- A low guide beam stands beside a pallet place, 207 mm above the floor. Hand trucks and pallets pass its free end and sometimes knock against it.
- This part is to take such a knock before the beam's thin end plate does, with nothing sharp at shin height.
- The beam is a 65 mm square tube of stainless 304, standing on its corner. A flat plate of the same outline, 3 mm thick, closes it but for a Ø4 hole in its middle, which this part covers.
- Datum: the middle of that plate's outer face. The part sits there for good, and its joint needs at least 4 mm of plate all round.
- Past the plate, 30 mm are free.
- Wet floors and wiping.
- Needed: 300 a year.

A plain disc does this job. It meets a knock the same way from every side and has no corner to catch a shin or a pallet board.

The plate's outline holds a circle of Ø65. At Ø56 the disc leaves 4.5 mm of plate all round for a weld. This must run round without a gap, or water creeps behind the disc and through the plate's hole. It stands 16 mm out, so anything broad that strikes the beam's end squarely meets solid metal first and not the 3 mm plate. The plate's four corners stay bare, though: they reach 15.5 mm past the disc's edge, and a narrow or slanting knock can still land on them. So can a shin, and the plate's outer edge must therefore be rounded by 1 mm at these corners before the disc is welded on. At the middle of each side, where the disc comes nearest, the edge is broken by 0.5 mm only: 4.5 - 0.5 leaves the joint its 4 mm of plate.

The material is stainless 304, like the beam: it welds to it without trouble and needs no paint that would chip with the first knock. Turned from bar, the piece takes one cut to length and two chamfers. The outer edge is broken by 2 mm, for shins, and the inner one by 0.5.

The part in build123d (millimetres):

```python
"""Beam end boss."""

from build123d import *

BOSS_D, BOSS_L = 56, 16  # on the beam's free end


def outline(points):
    """A closed sketch through (x, y); a third number chamfers that corner, or rounds it if negative."""
    with BuildSketch() as sketch:
        Polygon(*[p[:2] for p in points], align=None)
        for x, y, size in (p for p in points if len(p) > 2 and p[2]):
            corner = sketch.vertices().sort_by_distance((x, y, 0))[0]
            if size > 0:
                chamfer(corner, size)
            else:
                fillet(corner, -size)
    return sketch.sketch


BOSS_PROFILE = [(0, 0), (BOSS_D / 2, 0, 0.5), (BOSS_D / 2, BOSS_L, 2), (0, BOSS_L)]
profile = BOSS_PROFILE

half = Plane.XZ * outline(profile)
with BuildPart() as body:
    revolve(half, Axis.Z)

result = body.part
```
